A towed trailer rolls about a lengthwise 15 mm spindle, and this piece houses the spindle's two bushes in the tractor's rear rail. The rail is steel tube, 25 mm deep along the spindle, 50 mm tall and 1.2 mm in the wall, with a 25 mm hole through both walls at mid-height. The bushes are plastic, 19 mm outside, with 10 mm shanks and 26 mm flanges, pressed in from each end. When someone lifts the machine by its front, the hanging trailer bends the joint with 41 N m. Ahead of the rail this piece has 35 mm of room, and behind it 3.5 mm. It works in mud and rain; 20 are needed a year.

The 41 N m has to reach a thin-walled rail without bending its walls. The sleeve therefore passes through both and is welded to each. The walls then see a push in their own plane: 41 N m over 23.8 mm is 1.7 kN, or 58 MPa on the edge of each hole.

It is turned from S235, which welds well, 24.8 mm outside for the 25 mm holes. The length is 50 mm, twice the rail's depth: 3.5 mm stand out behind the rail and 21.5 mm ahead. That puts the bush centres 40 mm apart, so each takes about 1 kN, 6.8 MPa on its projected area. In a sleeve as short as the rail they would be 15 mm apart, with 2.7 times the load and about twice the wobble.

The bore is turned 1 mm small, since the weld pulls it out of round. After welding it is core-drilled to 18.7 mm, which leaves the reamer 0.3 mm, and reamed to 19 mm.

The part in build123d (millimetres):

```python
"""Swivel sleeve. Welded through both walls of the rear rail"""

from build123d import *

RAIL_W = 25
SQUARE = 30
TUBE_WALL = 1.2
CLEAR = {2: 2.4, 3: 3.4, 4: 4.5, 5: 5.5, 6: 6.6}  # clearance holes by screw size
CRUSH_D = 10  # sleeves that keep a bolt from crushing its tube
WHEEL_BORE = 15.03
IDLER_BORE = 19
SLEEVE_D = 25
SLEEVE_H = 40
SLEEVE_BORE = 14
SWIVEL_D = 25
SWIVEL_L = 50
COLLAR_D = 28
COLLAR_W = 9
PIPE_D = 60
PIPE_WALL = 2
DIVIDER_D = PIPE_D - 2 * PIPE_WALL - 1
DIVIDER_BORE = 15.5
DIVIDER_T = 4
LOW = (Align.CENTER, Align.CENTER, Align.MIN)
RINGS = {  # outside, bore, length, chamfer
    "sleeve": (SLEEVE_D, SLEEVE_BORE, SLEEVE_H, 0.5), "swivel": (SWIVEL_D - 0.2, IDLER_BORE, SWIVEL_L, 0.4),
    "block sleeve": (CRUSH_D, CLEAR[5], SQUARE - TUBE_WALL, 0.2), "foot sleeve": (CRUSH_D, CLEAR[6], RAIL_W - TUBE_WALL, 0.2),
    "collar": (COLLAR_D, WHEEL_BORE, COLLAR_W, 0.5), "divider": (DIVIDER_D, DIVIDER_BORE, DIVIDER_T, 0.4)}


def ring(outside, bore, length, edge):
    with BuildPart() as piece:
        Cylinder(outside / 2, length, align=LOW)
        Hole(bore / 2)
        chamfer(piece.edges().filter_by(GeomType.CIRCLE), edge)
    return piece.part


result = ring(*RINGS["swivel"])
```
